Each leg of a walking toy robot has an armour guard over the front of its ankle, split down the middle; this is the left half, and it should serve both legs, 200,000 a year. From the ankle axis and the leg's middle plane, the shin is 47 mm wide, the same on both sides, with its front 20.5 mm ahead of the axis (22.5 mm at 12 mm up, leaning out to 22.8 mm at 16 mm up, over a plate 29 mm wide), and has a 3.05 mm hole in its flank 6 mm ahead and 2.5 mm up. The guard is fixed to the shin. Below it the foot rocks 7 degrees each way about the axis: its toe cap is level, 7 mm below the axis, and a cuff on it rises to 1 mm below the axis at the front, 29.7 mm ahead, where it is 27 mm wide, widening to 35 mm at 16 mm ahead. The other leg's middle plane is 70 mm away. Expect knocks but no working load.

Because the shin is alike on both flanks, one left half fits the outside of the left leg and the inside of the right, and one shape covers both. It is a painted ABS moulding with 1.6 mm walls, opened sideways, since a guard in one piece would have a peg inside each flank, and these would lock it on the mould's core.

Its edges and the 1.6 mm rim behind the disc follow the shin with a gap of 0.22 mm for cement, all but the lower front edge, which is open for the cuff. Between them the guard is hollow and stands clear of the shin, by up to 9 mm in front and about 12 mm in the hollows of the rolls. A 3 mm peg drops into the shin's hole and sets the position while the cement dries.

The moving foot decides the lower edge. At full rock the edge comes down to about 5.4 mm below the axis, which leaves 1.6 mm over the toe cap. Inside, room for the cuff is cut away, with 1.1 mm at its sides and 0.8 mm in front, of which about 0.4 mm is left at full rock.

Three rolls across the front, two studs and a 14 mm disc are moulded on. Solid, they would be 3 to 4 mm thick on 1.6 mm walls, and their faces would sink. So they are hollowed from behind to walls of 1.5 to 1.9 mm. Only the creases where they meet the guard and each other stay thicker, at up to about 2.3 mm, and a slight sink hardly shows there. The hollows run sideways and open into the guard's own, so the same core forms them and draws out. The peg's root reaches up to the thinner disc, and a 1.4 mm hole up its middle from the tip leaves it 0.8 mm walls, since a solid root would still sink the disc's face. The disc reaches 27.3 mm from the middle, well short of the other leg.

The model, in FreeCAD:

```python
"""Ankle guard left half.

x counts from the leg's middle plane, the front faces -y, and the ankle axis lies at y = 0, z = 46 (ANKLE_Z).
Only CUFF_NOSE is a height on the foot, where the same axis is at 47 (ANKLE_HIGH).
"""

import math
import FreeCAD as App
import Part
from FreeCAD import Vector

WALL = 1.6
DRAFT = 1.5
BOSS_DRAFT = 0.6
HIP_Z = 186
LEG = 140
CRANK_Z, THROW = 215, 3.5
ANKLE_Z = HIP_Z - LEG
ANKLE_HIGH = 47
SWING = math.degrees(math.atan(THROW / (CRANK_Z - HIP_Z)))
SHIN = [(38, -21, 25, 23.5, 0.8), (52, -20.5, 24, 23.5, 0.8), (66, -18.5, 21.5, 21, 0.7), (73, -18, 21, 18.3, 0.55)]
SHIN_PLATE = [(58, -22.5, -8, 14.5, 6, 2, 4), (116, -27, -8, 15.5, 7, 2, 4), (131.5, -22.5, -8, 9.5, 4, 2, 2.5)]
ANKLE_GUARD = [(-31.5, 44.5, 60, 17, 0.85), (-24, 43.5, 62, 21.5, 0.85), (-16, 43, 59, 25.3, 0.85), (-8, 42.5, 54.5, 25.8, 0.85),
               (-3, 43.5, 52, 25.7, 0.85)]
ANKLE_RIBS = [(-30.7, 47.3, 5.4), (-31.3, 51.8, 4.2), (-30.3, 56.8, 6.4)]  # centre and diameter
ANKLE_STUDS, ANKLE_CAP_AT = [(-28.3, 48), (-28.3, 56)], (-6, 48.5)
CUFF = [(13.5, -29.7), (17.6, -16), (20.2, -4), (20.2, 15), (14.5, 20.8)]  # half the plan of the foot's upstand, which fills the mouth of shin and ankle guard
CUFF_NOSE = 46
CUFF_KNEE = -12
CUFF_PLAY = 1.1
# The directions of u, v and the pull
OUTER = (Vector(0, 1, 0), Vector(0, 0, 1), Vector(1, 0, 0))
UP = (Vector(1, 0, 0), Vector(0, 1, 0), Vector(0, 0, 1))


def tan(angle):
    return math.tan(math.radians(angle))


def polar(radius, angle, about=(0, 0)):
    return about[0] + radius * math.cos(math.radians(angle)), about[1] + radius * math.sin(math.radians(angle))


def spot(half, u, v, h):
    return half[0] * u + half[1] * v + half[2] * h


def pull(half):
    return half[2]


def box(u0, u1, v0, v1):
    return [(u0, v0), (u1, v0), (u1, v1), (u0, v1)]


def flipped(outline, side):
    return [(side * u, v) for u, v in outline]


def shrunk(outline, by):
    """The outline with every side moved inward."""
    turn = math.copysign(1, sum(a[0] * b[1] - b[0] * a[1] for a, b in zip(outline, outline[1:] + outline[:1])))
    points, moved = [Vector(u, v, 0) for u, v in outline], []
    for a, b, c in zip(points[-1:] + points, points, points[1:] + points[:1]):
        m, n = (Vector(-d.y, d.x, 0).normalize() * turn for d in (b - a, c - b))
        p = b + (m + n) * (by / (1 + m.dot(n)))
        moved.append((p.x, p.y))
    return moved


def polygon(points):
    return Part.makePolygon(points + points[:1])


def loop(half, outline, h, r=0):
    """The outline as a wire at height h, its corners rounded by r."""
    points = [spot(half, u, v, h) for u, v in outline]
    if r <= 0:
        return polygon(points)
    corners = []
    for a, b, c in zip(points[-1:] + points, points, points[1:] + points[:1]):
        p, q = (a - b).normalize(), (c - b).normalize()
        angle = math.acos(p.dot(q)) / 2
        corners.append((b + p * (r / math.tan(angle)), b + (p + q).normalize() * (r / math.sin(angle) - r), b + q * (r / math.tan(angle))))
    edges = []
    for c, d in zip(corners, corners[1:] + corners[:1]):
        edges += [Part.Arc(*c).toShape(), Part.makeLine(c[2], d[0])]
    return Part.Wire(edges)


def sewn(faces):
    """The solid within the faces."""
    skin = Part.makeCompound(faces)
    skin.sewShape()
    return Part.Solid(skin.Shells[0])


def ruled(loops):
    """A loft with straight flanks, whose flat faces are true planes."""
    faces = []
    for f in Part.makeLoft(loops, True, True).Faces:
        if isinstance(f.Surface, Part.BSplineSurface) and f.Surface.isPlanar(1e-6):
            f = Part.Face(polygon([v.Point for v in f.OuterWire.OrderedVertexes]))
        faces.append(f)
    return sewn(faces)


def stack(half, outline, levels, r=0):
    """A ruled body through the outline at levels of (height, how far it is drawn in)."""
    return ruled([loop(half, shrunk(outline, by), h, r and max(r - by, 0.3)) for h, by in levels])


def prism(half, outline, h0, h1, draft=DRAFT, r=0):
    """Has its size at h0, and narrows toward h1."""
    return stack(half, outline, [(h0, 0), (h1, abs(h1 - h0) * tan(draft))], r)


def turned(half, at, profile, curve=()):
    """Revolved about the pull through a profile of (radius, height) that starts and ends on the axis; curve: the first and last point of a smooth stretch."""
    points = [spot(half, at[0] + r, at[1], h) for r, h in profile]
    return Part.Face(chain(points, curve)).revolve(spot(half, at[0], at[1], 0), pull(half), 360)


def chain(points, curve=()):
    if not curve:
        return polygon(points)
    rest = points[curve[1]:] + points[:curve[0] + 1]
    spline = Part.BSplineCurve()
    spline.interpolate(points[curve[0]:curve[1] + 1])
    return Part.Wire([spline.toShape(), *(Part.makeLine(a, b) for a, b in zip(rest, rest[1:]))])


def peg(half, at, d, h0, h1, draft=BOSS_DRAFT):
    """A round pin of diameter d at h0 that narrows toward h1; a negative draft widens it."""
    return turned(half, at, [(0, h0), (d / 2, h0), (d / 2 - abs(h1 - h0) * tan(draft), h1), (0, h1)])


def knob(half, at, d, top, edge, inset=0, foot=-2):
    """A round lump with a rounded edge."""
    r, top, edge = d / 2 - inset, top - inset, max(edge - inset, 0.4)
    arc = [polar(edge, a, (r - edge, top - edge)) for a in (6, 45, 84)]
    return turned(half, at, [(0, foot - abs(inset) / 2), (r + (top - foot) * tan(BOSS_DRAFT), foot - abs(inset) / 2), *arc, (0, top)], (2, 4))


def moved_in(profile, by):
    """An open profile, offset toward its axis."""
    points = [Vector(p[0], p[1], 0) for p in profile]
    ways = [(b - a).normalize() for a, b in zip(points[:1] + points, points[1:] + points[-1:])]
    return [(p.x - w.y * by, p.y + w.x * by) for p, w in zip(points, ways)]


def flowing(rows, step=0.2):
    """Many close rows, on curves that pass through the given ones and never overshoot them."""
    spans = [math.hypot(b[0] - a[0], max(abs(q - p) for p, q in zip(a[1:4], b[1:4]))) for a, b in zip(rows, rows[1:])]
    rates = [[(q - p) / s for p, q in zip(a, b)] for a, b, s in zip(rows, rows[1:], spans)]
    slopes = [rates[0], *([2 * p * q / (p + q) if p * q > 0 else 0 for p, q in zip(a, b)] for a, b in zip(rates, rates[1:])), rates[-1]]
    fine = []
    for k, s in enumerate(spans):
        for t in (i / round(s / step) for i in range(round(s / step))):
            fine.append([(1 + 2 * t) * (1 - t) ** 2 * a + t * (1 - t) ** 2 * s * p + t * t * (3 - 2 * t) * b + t * t * (t - 1) * s * q
                         for a, b, p, q in zip(rows[k], rows[k + 1], slopes[k], slopes[k + 1])])
    return fine + [list(rows[-1])]


def hull(half, rows, inset=0, sections=14):
    """A smooth half body along v through rows of (v, u0, u1, height, fullness), drafted all round; with inset, the room inside it."""
    fine, laid, way = flowing(rows), [], math.copysign(1, inset)
    low, high = rows[0][0], rows[-1][0]
    for row in fine:
        if inset > 0 and not low + inset <= row[0] <= high - inset:
            continue
        near = [(r, way * math.sqrt(inset ** 2 - (r[0] - row[0]) ** 2)) for r in fine if abs(r[0] - row[0]) <= abs(inset)]
        u0, u1, top = (sign * way * min(way * (sign * r[i] - w) for r, w in near) for i, sign in ((1, -1), (2, 1), (3, 1)))
        if not inset or (u1 - u0 > 2.5 and top > 1):
            laid.append((row[0] if inset >= 0 else row[0] - inset * (2 * (row[0] - low) / (high - low) - 1), u0, u1, top, row[4]))
    foot, arches = -1.5 - abs(inset) / 2, []
    for k in range(sections):
        v, u0, u1, top, full = laid[round(k * (len(laid) - 1) / (sections - 1))]
        mid, wide, tilt = (u0 + u1) / 2, (u1 - u0) / 2, tan(DRAFT) * (1 - 2 * k / (sections - 1))
        shoulder = [(1, foot), (1, (0.36 + 0.48 * full) * top), (0.54 + 0.42 * full, top)]
        poles = [(-a, h) for a, h in shoulder] + [(0, top)] + shoulder[::-1]
        poles = [spot(half, mid + a * (wide - h * tan(DRAFT)), v + h * tilt, h) for a, h in poles]
        arch = Part.BSplineCurve()
        arch.buildFromPolesMultsKnots(poles, [4, 1, 1, 1, 4], [0, 1, 2, 3, 4], False, 3)
        arches.append(Part.Wire([arch.toShape()]))
    skin = Part.makeLoft(arches, False, False, False, 8).Faces[0]
    *rims, first, last = sorted(skin.Edges, key=lambda e: e.CenterOfMass.dot(pull(half)))
    chords = [Part.makeLine(e.Vertexes[0].Point, e.Vertexes[-1].Point) for e in (first, last)]
    outlines = [[rims[0], chords[0], rims[1], chords[1]], [first, chords[0]], [last, chords[1]]]
    return sewn([skin] + [Part.Face(Part.Wire(edges)) for edges in outlines])


def facets(half, rows, inset=0):
    """A faceted half body along v through rows of (v, u0, u1, height, bevel at u0, bevel at u1, depth of the bevels)."""
    wires, last, foot = [], len(rows) - 1, -1.7 - abs(inset) / 2
    ridge = moved_in([(rows[0][3], rows[0][0] - 1), *((r[3], r[0]) for r in rows[1:-1]), (rows[-1][3], rows[-1][0] + 1)], inset)
    for k, (v, u0, u1, top, b0, b1, deep) in enumerate(rows):
        end = (k == 0) - (k == last)
        v, top = (v + end * inset, top - inset) if end else ridge[k][::-1]
        u0, u1, lean = u0 + inset, u1 - inset, tan(DRAFT)
        b0, b1 = (max(b - 0.6 * inset, 0.5) for b in (b0, b1))
        side = max(top - max(deep - 0.6 * inset, 0.5), 0.5)
        section = [(u0 + foot * lean, foot), (u0 + side * lean, side), (u0 + side * lean + b0, top), (u1 - side * lean - b1, top),
                   (u1 - side * lean, side), (u1 - foot * lean, foot)]
        wires.append(polygon([spot(half, u, v + end * h * lean, h) for u, h in section]))
    return ruled(wires)


def under(half):
    """All that lies on the other side of the parting plane."""
    return prism(half, box(-400, 400, -400, 400), -120, 0, 0)


def drill(half, at, d, h0, h1):
    return peg(half, at, d, h0, h1, 0)


def hollow(half, room):
    """What a half shell's core takes away: its room and all beyond the parting."""
    return room[0].fuse([*room[1:], under(half)])


def ankle_guard_form(half, inset=0):
    return hull((half[1], half[0], half[2]), ANKLE_GUARD, inset, 10)


def cuff_plan(inset=0):
    return shrunk(CUFF + flipped(CUFF, -1)[::-1], inset)


def cuff_room(half):
    """What the front of the foot's cuff sweeps in shin and ankle guard."""
    front, top = CUFF[0][1] - 0.8, CUFF_NOSE - ANKLE_HIGH + ANKLE_Z + 0.7
    side = [(front, 30), (CUFF_KNEE, 30), (CUFF_KNEE, top - CUFF_KNEE * tan(SWING) - 1.5), (front, top - front * tan(SWING))]
    return prism(half, side, -3, 25, 0.8).common(prism(UP, cuff_plan(-CUFF_PLAY), 25, 55, 0))


def shin_envelope(half):
    return [hull(half, SHIN, -0.22, 8), facets(half, SHIN_PLATE, -0.22)]


half = OUTER

# Hollows behind rolls, studs and disc, or their faces would sink. All widen toward the parting plane, so that the core draws out.
cores = [(y, z, d / 2 - WALL) for y, z, d in ANKLE_RIBS]
hollows = [prism(half, box(y - r, -29, z - r, z + r), 16.5 - WALL, -1, -BOSS_DRAFT, 0.8 * r) for y, z, r in cores]  # open into the guard's room
hollows += [peg(half, at, 1.8, 21 - WALL, -1, -BOSS_DRAFT) for at in ANKLE_STUDS]
hollows.append(knob(half, ANKLE_CAP_AT, 14, 27.3, 1.5, WALL))

lumps = [knob(half, (y, z), d, 16.5, 0.8) for y, z, d in ANKLE_RIBS]
lumps += [knob(half, at, 5.6, 21, 2.3) for at in ANKLE_STUDS] + [knob(half, ANKLE_CAP_AT, 14, 27.3, 1.5)]

guard = ankle_guard_form(half).fuse(lumps)
guard = guard.cut(hollow(half, [ankle_guard_form(half, WALL)] + shin_envelope(half)))
guard = guard.cut(hollows)
guard = guard.cut(cuff_room(half))
guard = guard.fuse(drill(half, ANKLE_CAP_AT, 3, 21, 26.2))  # peg, rooted in the disc's face
guard = guard.cut(peg(half, ANKLE_CAP_AT, 1.4, 20.9, 27.3 - WALL))  # keeps the peg's root from sinking that face

result = guard.removeSplitter()
Part.show(result)
```
